Two refrigerator doors meet with no post between them. This bar, hinged to the left door, closes the gap and folds about 96 degrees as that door opens.

Datum: the bar's vertical hinge axis, at the floor of the opening. The cabinet's front plane is 10 mm in front. There the bar carries a 0.6 mm steel strip for the doors' magnets, which are 9.8 mm wide and centred 12 and 48 mm to the right. Behind the strip go a foil heater and insulation. Stay within 20 mm behind the front plane.

Two hinge plates with 3.3 mm holes for 3 mm pins: the lower one's top is at 250 mm, the upper one's underside at 808.5 mm. A ceiling track's underside is at 913 mm; a 6 × 24 mm steel pin, 24 mm right of the axis, must stand 11 mm up into it. A spring, 8 mm across, pulls with up to 20 N on a point 36 mm to the right, at 814 mm. It comes from the left, as does the heater's lead, at 828 mm.

Cold behind, humid in front. 100,000 a year.

A metal bar would carry cold to the front face and draw dew, so this is a hollow ABS moulding with 2 mm walls. It is open at the front; the steel strip closes it after the insulation goes in.

The magnets cover 7.1 to 52.9 mm from the axis, so the bar spans 6 to 57 mm. It is 910 mm high, from 2 to 912 mm, which just clears floor and track. With the strip it fills the 20 mm depth.

Two 6 mm thick lugs reach back to the axis. One stands on the lower hinge plate and carries the weight; the other lies 0.6 mm under the upper plate.

The guide pin is pressed through the top wall and a rib about 10 mm below it. Two seats resist tilting better than one thin wall.

The spring hooks round a 5 mm post, 8 mm above its root: 20 × 8 / 12.3 mm³ = 13 MPa. A notch in the side wall lets in the spring and the heater's lead.

The model, in FreeCAD:

```python
"""Flip mullion. The origin is on the hinge axis, 750 mm below the floor of the opening; x points right and y to the rear."""

from math import radians, tan

import FreeCAD as App
import Part
from FreeCAD import Vector

SHEET = 0.6
FLIP_AXIS = (-30, 10)
FLIP_BAR = (6, 57)
FLIP_Z = (752, 1662)
FLIP_WALL = 2
FLIP_HINGE_Z = (1000, 1560)
FLIP_HINGE_T = 1.5
FLIP_LUG = 6
FLIP_HOOKS = ((-5, -5), (36, 0))
FLIP_SPRING_D = 8
GUIDE_PIN = 24
GUIDE_PIN_D = 6


def grow(rect, by):
    return rect[0] - by, rect[1] + by, rect[2] - by, rect[3] + by


def prism(rect, height, draft=0.5):
    """A rectangle in x and z, extruded from the mouth toward +y with draft."""
    x0, x1, z0, z1 = rect
    u0, u1, w0, w1 = grow(rect, -height * tan(radians(draft)))
    return Part.makeWedge(x0, FLIP_MOUTH, z0, w0, u0, x1, FLIP_MOUTH + height, z1, w1, u1)


def bore(x, z, d, depth):
    """The tool that cuts a hole down from z; it starts clear of a sloping face."""
    return Part.makeCylinder(d / 2, depth + 0.2, Vector(x, 0, z - depth))


FLIP_RECT, FLIP_MOUTH = (*FLIP_BAR, *FLIP_Z), SHEET - FLIP_AXIS[1]
FLIP_DEEP, FLIP_SPRING_Z = 2 * FLIP_AXIS[1] - SHEET, FLIP_HINGE_Z[1] + FLIP_SPRING_D / 2
FLIP_LUGS = FLIP_HINGE_Z[0], FLIP_HINGE_Z[1] - FLIP_HINGE_T - FLIP_LUG - 0.6  # one stands on the lower hinge, one lies under the upper


def flip_room():
    """Its hollow, and the notch for the spring and the heater's lead."""
    notch = (FLIP_BAR[0] - 1, FLIP_BAR[0] + 4, FLIP_SPRING_Z - 5, FLIP_SPRING_Z + 19)
    depth = FLIP_DEEP - FLIP_WALL
    return prism(grow(FLIP_RECT, -FLIP_WALL), depth).fuse(prism(notch, depth))


floor = FLIP_AXIS[1] - FLIP_WALL

part = prism(FLIP_RECT, FLIP_DEEP)
for z in FLIP_LUGS:
    part = part.fuse(prism((-4, FLIP_BAR[0] + 1, z, z + FLIP_LUG), 13.5))
part = part.removeSplitter().cut(flip_room())

# second seat of the guide pin
seat_z = FLIP_Z[1] - 11
root = (FLIP_BAR[0] + 1, FLIP_BAR[1] - 1, seat_z - 0.9, seat_z + 0.9)
x0, x1, z0, z1 = root
u0, u1, w0, w1 = grow(root, -16 * tan(radians(0.5)))
seat = Part.makeWedge(u0, floor - 16, w0, z0, x0, u1, floor, w1, z1, x1)

# takes the spring's hook
peg = Part.makeCone(
    5 / 2,
    5 / 2 - 12 * tan(radians(1)),
    12,
    Vector(FLIP_HOOKS[1][0] + 2.8, floor, FLIP_SPRING_Z),
    Vector(0, -1, 0),
)
part = part.fuse(seat).fuse(peg)

for z in FLIP_LUGS:
    part = part.cut(bore(0, z + FLIP_LUG, 3, FLIP_LUG + 1))
part = part.cut(bore(GUIDE_PIN, FLIP_Z[1], GUIDE_PIN_D - 0.1, 14))

result = part.removeSplitter()
Part.show(result)
```
